- Holds the two bearings of a short gear shaft in a robot's tilting wrist housing. In one of its two places, its outside is also the journal on which the housing tilts.
- Datum: the crossing point of the gear axes; distances run outward along the shaft.
- Shaft bearings: 20 × 47 × 14 mm, at 48 to 62 and 104 to 118 mm.
- Housing: 65.04 mm bore, starting at 69 mm or deeper; a flat face, 100 mm across, at 108 mm with four M6 threads on an 80 mm circle.
- Tilt bearing, 65 mm bore, at 47 to 58 mm; lip seal for a 65 mm shaft at 58 to 66 mm.
- The shaft's gear begins at 126 mm. Screw heads must fit under it.
- Load: half of 600 kg, 3 kN, and about 7.5 kN in a hard stop. The tilt drive takes the moments.
- Tilting speed 100°/s. Grease inside, water outside.
- 400 a year.

Every surface that matters is round and on one axis, so this is a turned piece in C45 with its seats ground.

The outside is 65.01 mm from 48 to 108 mm. That single diameter does three jobs: a light press fit in the tilt bearing, a track for the lip seal, and a close sliding fit of about 0.03 mm in the housing. At 100°/s the seal rubs at only 0.06 m/s, so the track is ground but not hardened.

Inside, a 47 mm seat at each end takes a bearing, slightly tight. The 41 mm bore between them leaves 3 mm shoulders, which fix the bearings' spacing. Between the seats the wall is 12 mm; over them it is 9 mm, ample for 7.5 kN.

The flange is 96 mm across and 10 mm thick, with four 6.6 mm holes. M6 heads then end at 124 mm, 2 mm below the gear. The flange goes on with liquid gasket under it, because in the tilting place water can reach it along the sliding fit, and grease can leave that way. Because the outside is one diameter up to the flange, the same piece serves both places.

CAD program (FreeCAD, mm):

```python
"""Transfer sleeve."""

import math
import FreeCAD as App
import Part
from FreeCAD import Vector

SNUG = 0.012
CASE_FLOOR = -108


def polar(r, angle, x=0, y=0):
    return x + r * math.cos(math.radians(angle)), y + r * math.sin(math.radians(angle))


def circle_of(r, count, start=0):
    return tuple(polar(r, start + 360 * k / count) for k in range(count))


def profile(outside, inside, edge=0.5):
    """Half the section of a turned piece, from lengths (diameter, from, to) outside and inside, its edges chamfered."""
    wall = [Vector(d / 2, 0, z) for d, z0, z1 in outside for z in (z0, z1)]
    bore = [Vector(d / 2, 0, z) for d, z0, z1 in inside for z in (z0, z1)]
    sharp, points = wall + bore[::-1], []
    for k, here in enumerate(sharp):
        a, b = sharp[k - 1] - here, sharp[(k + 1) % len(sharp)] - here
        if a.cross(b).y > 0:
            points += [here + a * (edge / a.Length), here + b * (edge / b.Length)]
        else:
            points.append(here)
    return Part.Face(Part.makePolygon(points + points[:1]))


# diameter, from, to
outside = ((65 + SNUG, 48, -CASE_FLOOR), (96, -CASE_FLOOR, 118))
inside = ((47 - SNUG, 48, 62), (41, 62, 104), (47 - SNUG, 104, 118))

piece = profile(outside, inside).revolve(Vector(0, 0, 0), Vector(0, 0, 1), 360)

# M6 clearance holes through the flange
holes = [Part.makeCylinder(6.6 / 2, 12, Vector(x, y, -CASE_FLOOR - 1)) for x, y in circle_of(40, 4, 45)]

result = piece.cut(holes)
Part.show(result)
```
